One bar swings both contact arms of a two-pole 125 A, 400 V breaker and must insulate them from each other. Positions are from its axis with the contacts closed; the contacts lie ahead.

- It turns 25° in 10.2 mm bearings, in a 4.2 mm wall midway between the poles and at both ends. The end walls are 45.4 mm apart.
- 12.5 mm either side of the middle, a 4 mm thick arm hinges on a 3 mm pin 20 mm ahead. Its tail needs a stop 5.5 mm above axis level.
- A spring, 7 mm across and 11 mm long, lifts each arm 11.5 mm ahead, from 2 mm below axis level, with up to 77 N.
- Two 0.8 mm links, 4.2 mm apart inside, drive the left pin.
- A braid up to 9 mm wide leaves each tail across the axis.
- Each contact pushes back with up to 33 N, 40 mm ahead.
- Arcs burn nearby.
- Room: 16.4 mm wide at each pole, 14.8 mm below the axis.
- 200,000 a year.

The bar has to insulate 400 V beside an arc, so it is compression moulded in BMC, which does not melt. The mould parts at the axis, with 0.5° of draft both ways; side cores form the 3.1 mm pin holes.

A 10 mm journal joins two crank bodies, each 16.2 mm wide. It carries the right contact's torque, 33 N × 40 mm = 1,320 N mm, which is 6.7 MPa in torsion.

Each arm lies in a slot that narrows from 4.7 to about 4.3 mm, so it is guided without jamming. A roof over the slot at 5.5 mm stops the tail. The spring's well narrows from 7.8 to 7.4 mm and keeps the 7 mm spring upright on a 1.3 mm floor.

At the pins the cranks are forked. The left fork is 6.2 mm wide, because the links measure 5.8 mm over their outsides; the right one needs only 4.4 mm. Behind the arms, a way 9.6 mm wide at its mouth lets the braid cross the axis, where it bends least.

The model, in FreeCAD:

```python
"""Crossbar. About its axis, with the cranks toward +u."""

import math

import FreeCAD as App
import Part
from FreeCAD import Vector

WIDTH = 50.8
PITCH = 25
DRAFT = 0.5
POLES = LEFT, RIGHT = -PITCH / 2, PITCH / 2
BAY_X = 10.4
ARM_T, ARM_TAIL, ARM_TOP, ARM_BOTTOM, ARM_FLOOR, ARM_STOP_U = 4, -17, 5.5, -2, -8.5, 6.4
SEAT_U, SEAT_LENGTH, SEAT_D, BRAID_X = 11.5, 11, 7.6, 4.8  # seat of the contact spring; half width of the braid's way
CROSSBAR = Vector(-8, 18, 0)
ARM_PIN = Vector(12, 18, 0)
JOURNAL_D = 10
LINK_T = 0.8
LOWER_X = 2.1
EYE_D = 3.1
CRANK = (ARM_PIN - CROSSBAR).Length


def outline(*corners):
    """A face through corners (a, b) or (a, b, radius)."""
    points = [Vector(0, corner[0], corner[1]) for corner in corners]
    edges, ends = [], []
    for i, corner in enumerate(corners):
        point = points[i]
        if corner[2:]:
            radius = corner[2]
            back = (points[i - 1] - point).normalize()
            ahead = (points[(i + 1) % len(points)] - point).normalize()
            half = back.getAngle(ahead) / 2
            inward = (back + ahead).normalize()
            start = point + back * (radius / math.tan(half))
            end = point + ahead * (radius / math.tan(half))
            middle = point + inward * (radius / math.sin(half) - radius)
            edges.append(Part.Arc(start, middle, end).toShape())
            ends.append((start, end))
        else:
            ends.append((point, point))
    for i in range(len(ends)):
        edges.append(Part.LineSegment(ends[i - 1][1], ends[i][0]).toShape())
    return Part.Face(Part.Wire(Part.sortEdges(edges)[0]))


def side(face, x0, x1):
    """A side view (u, h), extruded across."""
    return face.translated(Vector(x0, 0, 0)).extrude(Vector(x1 - x0, 0, 0))


def block(xs, us, h0, h1, taper=DRAFT):
    """A rectangular plan, extruded from h0 and narrowing toward h1."""
    inset = abs(h1 - h0) * math.tan(math.radians(taper))
    (bottom, a), (top, b) = sorted([(h0, 0), (h1, inset)])
    # the wedge narrows along its y, which is then turned up to z
    wedge = Part.makeWedge(
        xs[0] + a, bottom, -us[1] + a, -us[1] + b, xs[0] + b,
        xs[1] - a, top, -us[0] - a, -us[0] - b, xs[1] - b,
    )
    return wedge.rotated(Vector(0, 0, 0), Vector(1, 0, 0), 90)


def post(x, u, d, h0, h1):
    """A round plan, extruded from h0 and narrowing toward h1."""
    height = abs(h1 - h0)
    inset = height * math.tan(math.radians(DRAFT))
    return Part.makeCone(d / 2, d / 2 - inset, height, Vector(x, u, h0), Vector(0, 0, h1 - h0))


def rod(centre, d, x0, x1):
    """A cylinder across, about the point (u, h)."""
    return Part.makeCylinder(d / 2, x1 - x0, Vector(x0, *centre), Vector(1, 0, 0))


def about(middle, half):
    return middle - half, middle + half


def tail_room(x):
    """Under the crossbar's stop for the arm, and behind it for the braid."""
    return [
        block(about(x, ARM_T / 2 + 0.35), (0, ARM_STOP_U + 0.1), -15, ARM_TOP),
        block(about(x, BRAID_X), (-10, CRANK + ARM_TAIL + 0.6), -15, ARM_TOP + 1),
    ]


def spring_room(x):
    room = [
        block(about(x, ARM_T / 2 + 0.35), (ARM_STOP_U - 0.2, CRANK - 3), 10, ARM_FLOOR),
        post(x, SEAT_U, SEAT_D + 0.2, 10, ARM_BOTTOM - SEAT_LENGTH),
    ]
    if x == LEFT:  # for the lower links
        room.append(block(about(x, LOWER_X + LINK_T + 0.3), (SEAT_U, CRANK - 3), 10, -1))
    return room


low, high, front = ARM_BOTTOM - SEAT_LENGTH - 1.3, ARM_TOP + 3.7, SEAT_U + SEAT_D / 2 + 1.3
view = outline(
    (-6, 0), (-5.5, high, 3.5), (3.5, high, 3), (8, ARM_TOP + 0.5, 2), (CRANK + 3.8, 3.6, 3),
    (CRANK + 4.1, 0), (CRANK + 3.8, -4, 3), (front + 0.5, -4.5, 2), (front, low, 1.5), (4, low, 1.5),
)
part = side(view, LEFT - 9, RIGHT + 9)
bays = [block(about(x, 8.1), (-10, 30), 0, h) for x in POLES for h in (-15, 15)]
part = part.common(bays[0].multiFuse(bays[1:]).removeSplitter())
part = part.fuse(rod((0, 0), JOURNAL_D, *about(0, WIDTH / 2))).removeSplitter()
lower, upper = [block(about(0, RIGHT + BAY_X - 0.45), (-10, 30), 0, h) for h in (-15, 15)]
part = part.common(lower.fuse(upper).removeSplitter())
for x, half in ((LEFT, LOWER_X + LINK_T + 0.2), (RIGHT, ARM_T / 2 + 0.2)):
    rooms = tail_room(x) + spring_room(x)
    for h in (-15, 15):
        rooms.append(block(about(x, half), (front, 30), 0, h, taper=-DRAFT))
    rooms.append(rod((CRANK, 0), EYE_D, x - 9, x + 9))
    for room in rooms:
        part = part.cut(room)

result = part.removeSplitter()
Part.show(result)
```
